Each sloping window of a compass hood needs a seal that keeps out spray and holds the glass off the metal. The glass is 3 mm thick, 197 mm tall, 137.4 mm wide at the bottom and 48.8 mm at the top, and leans 22.9° from vertical. Along its sides it is clamped between metal faces 5.4 mm apart, with 1.8 mm free beyond the glass's edge. Below and above are level faces 185.5 mm apart; at mid-thickness the glass ends 1.7 mm over the lower and 2.3 mm under the upper one. Service is in sun and salt from -25 to +55 °C. With six windows in each of 100 hoods, 600 are needed a year.

A closed frame has no corner joints to leak, so the seal is one moulded channel that is stretched over the glass. Soft EPDM, 40 Shore, stands sun and salt and stretches enough to go on.

The channel's walls are 1.5 mm, so glass and rubber measure 6 mm and are clamped to 5.4 mm. That squeezes each wall by 0.3 mm, or 20 percent. The walls lap 3 mm over the glass, which holds it without hiding much of the view. At the sides the rubber stands 1.5 mm beyond the glass, inside the 1.8 mm available.

The two ends are cut level, not square to the glass, so they lie flat on the faces below and above. Each is 0.5 mm over length and is pressed tight when the pane goes in.

Compression moulding suits 600 a year with one simple mould. The frame is stripped off the core's tongue, which forms the groove.

CAD program (OpenSCAD, mm):

```openscad
/*
Pane seal, drawn with the glass lying flat: y runs up its slope, and z out of the hood from its mid-thickness.

The sill is the metal below the glass, the crown the metal above it, and the bars run up its sides.
*/

$fn = 96;

SHEET = 1.5;
BAND_Z = 457;
BAND_H = 29;
LIP_T = 1;
LIP_H = 14.5;
LIP_Z = BAND_Z + BAND_H + LIP_T;
// their top faces
SILL_Z = LIP_Z + LIP_H + SHEET;
CROWN_Z = 690;
LEAN = 26;  // the bars' slope
CORNER_R = 151;  // where two pane seats meet on the sill
// along the slope, from the sill
PANE_T = 3;
PANE_FROM = 3;
PANE_TO = 200;
PANE_INSET = 6;
// channel of 40 Shore rubber round each pane, pressed between sill and crown
SEAL_T = 1.5;
SEAL_LAP = 3;
SQUEEZE = 0.3;
END_SQUEEZE = 0.5;
TILT = atan(tan(LEAN) * cos(30));  // of a pane
SPLAY = atan(sin(TILT) * tan(30));  // of a pane's sides
GLAZING = PANE_T + 2 * (SEAL_T - SQUEEZE);

// Half the width of one side of the hood, so far up its slope, less an inset from each corner.
function half_width(slope, inset) =
    CORNER_R / 2 - slope * tan(SPLAY) - inset / cos(SPLAY);

module pane_outline(grow = 0, ends = 0) {
    low = PANE_FROM - grow - ends;
    high = PANE_TO + grow + ends;
    inset = PANE_INSET - grow;
    polygon([
        [-half_width(low, inset), low],
        [half_width(low, inset), low],
        [half_width(high, inset), high],
        [-half_width(high, inset), high]
    ]);
}

module pane() {
    linear_extrude(PANE_T, center = true)
        pane_outline();
}

// the space between sill and crown, with the squeeze at both ends
module gap() {
    translate([0, 0, GLAZING / 2])
        rotate([TILT - 90, 0, 0])
            translate([0, 0, -END_SQUEEZE])
                linear_extrude(CROWN_Z - SHEET - SILL_Z + 2 * END_SQUEEZE)
                    square(2 * CORNER_R, center = true);
}

module seal() {
    difference() {
        intersection() {
            linear_extrude(PANE_T + 2 * SEAL_T, center = true)
                difference() {
                    pane_outline(SEAL_T, 2 * PANE_T);
                    pane_outline(-SEAL_LAP);
                }
            gap();
        }
        pane();
    }
}

seal();
```
